Oil vapour condenses inside a diffusion pump's steel shell, 900 mm outside with an 8 mm wall, and brings 5 kW/m². A water winding on the outside takes the heat away. Between turns the wall should warm by no more than 10 K.

Your part is one length of that winding. Four identical lengths follow each other down the shell, so we need 400 a year. The winding descends anticlockwise, seen from above.

Bought couplings for 5/8 inch tube join the lengths. They are 17.8 mm outside and 27 mm long, with sockets 13 mm deep, and lie against the shell. All stand in one vertical line. The middle of the first is 1,642.5 mm above the shell's bottom edge, and that of the last 1,042.5 mm.

Water flows at 15.1 L/min and up to 7 bar. The shop can feed 6 m at most.

Four equal lengths share a drop of 600 mm, so each drops 150 mm. As the couplings stand in one line, each length makes whole turns. One turn would leave 150 mm between tubes, and the wall would warm by 5,000 × 0.075² / (2 × 50 × 0.008) = 35 K. Three turns need 8.6 m of tube. Two turns, 75 mm apart, warm it by 9 K and take 5.76 m.

The tube is soft copper, 15.88 × 1 mm, wound on a ring roller and brazed to the shell. Copper leads heat well and draws down easily onto the steel. At 7 bar its wall carries 0.7 × 13.9 / 2 = 4.9 MPa, and the water runs at 1.7 m/s.

Its axis lies 8.04 mm off the shell, which leaves 0.1 mm for braze. The couplings are thicker than the tube, so both ends rise to 9 mm and run straight for the 13 mm inside each socket.

The part in FreeCAD (millimetres):

```python
"""Upper coil B, drawn as the highest of the four lengths. The origin is on the shell's axis, 1730 above its bottom edge; z points up."""

import math

import FreeCAD as App
import Part
from FreeCAD import Vector

BODY_R = 450
BODY_TUBE_D = 15.88
TUBE_WALL = 1
SOLDER = 0.1
SLEEVE_D, SLEEVE_L, SLEEVE_LAP, RAMP = 17.8, 27, 13, 0.03  # a full-bore coupling at each splice; the tube rises to it over this much of a turn
BODY_LIE = BODY_TUBE_D / 2 + SOLDER
SLEEVE_LIE = SLEEVE_D / 2 + SOLDER
UPPER_START = -85
FIRST_PITCH = 50
UPPER_PITCH = 75
UPPER_SPLICES = [1.5 + 2 * n for n in range(5)]


def polar(r, angle, z=0):
    return Vector(r * math.cos(math.radians(angle)), r * math.sin(math.radians(angle)), z)


def mark(point, turn, *lift, ahead=0):
    """A point of a winding and the way on from it."""
    along = (point(turn + 0.001) - point(turn - 0.001)).normalize()
    return point(turn, *lift) + along * ahead, along


def tangent_arc(a, b, way):
    """The arc from a to b that sets out along the unit vector way."""
    chord = b - a
    middle = a + (way * chord.Length + chord) * (0.5 / (1 + way.dot(chord) / chord.Length))
    return Part.Arc(a, middle, b).toShape()


def winding(point, start, end, pairs):
    """Pairs of tangent arcs that follow point(turn) from start to end; each end rises into a splice."""
    first, last = start + RAMP, end - RAMP
    marks = [mark(point, start, SLEEVE_LIE, ahead=SLEEVE_L / 2)]
    marks += [mark(point, first + (last - first) * step / pairs) for step in range(pairs + 1)]
    marks += [mark(point, end, SLEEVE_LIE, ahead=-SLEEVE_L / 2)]
    a, way_a = marks[0]
    path = [Part.makeLine(a - way_a * SLEEVE_LAP, a)]
    for (a, way_a), (b, way_b) in zip(marks, marks[1:]):
        chord, both = b - a, way_a + way_b
        reach = chord.dot(chord) / (chord.dot(both) + math.sqrt(chord.dot(both) ** 2 + (4 - both.dot(both)) * chord.dot(chord)))
        joint = (a + b + (way_a - way_b) * reach) * 0.5
        path.append(tangent_arc(a, joint, way_a))
        path.append(tangent_arc(joint, b, (joint - a - way_a * reach).normalize()))
    return path + [Part.makeLine(b, b + way_b * SLEEVE_LAP)]


def on_upper_body(turn, lift=BODY_LIE):
    drop = FIRST_PITCH * min(turn, 1) + UPPER_PITCH * max(turn - 1, 0)
    return polar(BODY_R + lift, UPPER_START + 360 * turn, -drop)


path = winding(on_upper_body, *UPPER_SPLICES[:2], 6)
d = BODY_TUBE_D
wall = TUBE_WALL

spine = Part.Wire(path)
start = path[0].Vertexes[0].Point
normal = path[0].Vertexes[1].Point - start


def rod(radius):
    """A solid round bar along the path."""
    profile = Part.Wire([Part.makeCircle(radius, start, normal)])
    return spine.makePipeShell([profile], True, False)


result = rod(d / 2).cut(rod(d / 2 - wall))
Part.show(result)
```
